One rod of a palletizing arm's levelling linkage runs well beside the lever that drives it, and this piece bridges the gap. From the lever's flat boss face, which has an M12 thread 27 mm deep, the centre of the rod's ball lies 38 mm out; the ball is 16 mm wide with a 12 mm bore and a flat of 15 mm on each side, its housing swings slightly, and an M12 lock nut holds it. The rod pulls or pushes across the piece with up to 2.1 kN, often reversing, and 300 are needed a year.

The rod's force bends the root with 2.1 kN × 38 mm = 80 Nm. A bare M12 thread would see over 800 MPa from that, so the moment has to go through a shoulder clamped against the boss. The body is 22 mm across. Its face stays closed if the thread pulls with about 23 kN, or 320 MPa in the 9.6 mm relief. Quenched and tempered 42CrMo4 bears that.

It is turned from 22 mm bright bar, so the body needs no turning over most of its length. The body is 30 mm long and tapers to a 16 mm nose, which supports the ball's flat and leaves the housing free to swing. The pin is 11.97 mm across for a sliding fit in the ball. Beyond it 17 mm of thread takes the nut.

Two flats, 19 mm across, let a spanner tighten the root thread hard enough to give that clamping force.

The model, in FreeCAD:

```python
"""Crank stud."""

import FreeCAD as App
import Part
from FreeCAD import Vector

FRONT_ROD_Y = 124
PITCH = {3: 0.5, 4: 0.7, 5: 0.8, 6: 1, 8: 1.25, 10: 1.5, 12: 1.75, 16: 2}
CRANK_FRONT_Y = 162
PIN_D = 12
BALL_W = 16
STUD_D, STUD_FLATS, PIN_THREAD = 22, 19, 23


def turned(profile):
    """Revolves corners (radius, height) about the Z axis."""
    points = [Vector(r, 0, z) for r, z in profile]
    face = Part.Face(Part.makePolygon(points + points[:1]))
    return face.revolve(Vector(0, 0, 0), Vector(0, 0, 1), 360)


RELIEF_W = 4  # thread relief


def thread_end(d, tip, shoulder):
    """Profile of a male thread from its chamfered tip to the relief at its shoulder."""
    r, root, way = d / 2, d / 2 - round(0.7 * PITCH[d], 1), 1 if shoulder > tip else -1
    return [(root, tip), (r, tip + way * (r - root)), (r, shoulder - way * RELIEF_W), (root, shoulder - way * RELIEF_W), (root, shoulder)]


def flats(shape, across, start, end):
    for k in (-1, 1):
        corner = Vector(k * (across / 2 + 5) - 5, -20, start)
        shape = shape.cut(Part.makeBox(10, 40, end - start, corner))
    return shape


PIN_FIT = PIN_D - 0.03
CRANK_STUD = CRANK_FRONT_Y - FRONT_ROD_Y - BALL_W / 2
STUD_END, STUD_FLAT_L = BALL_W + 17, 12


def stud_profile(length):
    """From the thread that holds a stud to the shoulder under the ball."""
    r = STUD_D / 2
    return [(0, 2 - PIN_THREAD), *thread_end(12, 2 - PIN_THREAD, 0), (r, 0), (r, length - 4), (8, length - 1), (8, length)]


def crank_stud_profile():
    ball, end = CRANK_STUD + BALL_W - RELIEF_W, CRANK_STUD + STUD_END
    return [*stud_profile(CRANK_STUD), (PIN_FIT / 2, CRANK_STUD), (PIN_FIT / 2, ball), *thread_end(12, end, ball)[::-1], (0, end)]


def make_crank_stud():
    stud = turned(crank_stud_profile())
    return flats(stud, STUD_FLATS, 0, STUD_FLAT_L).removeSplitter()


result = make_crank_stud()
Part.show(result)
```
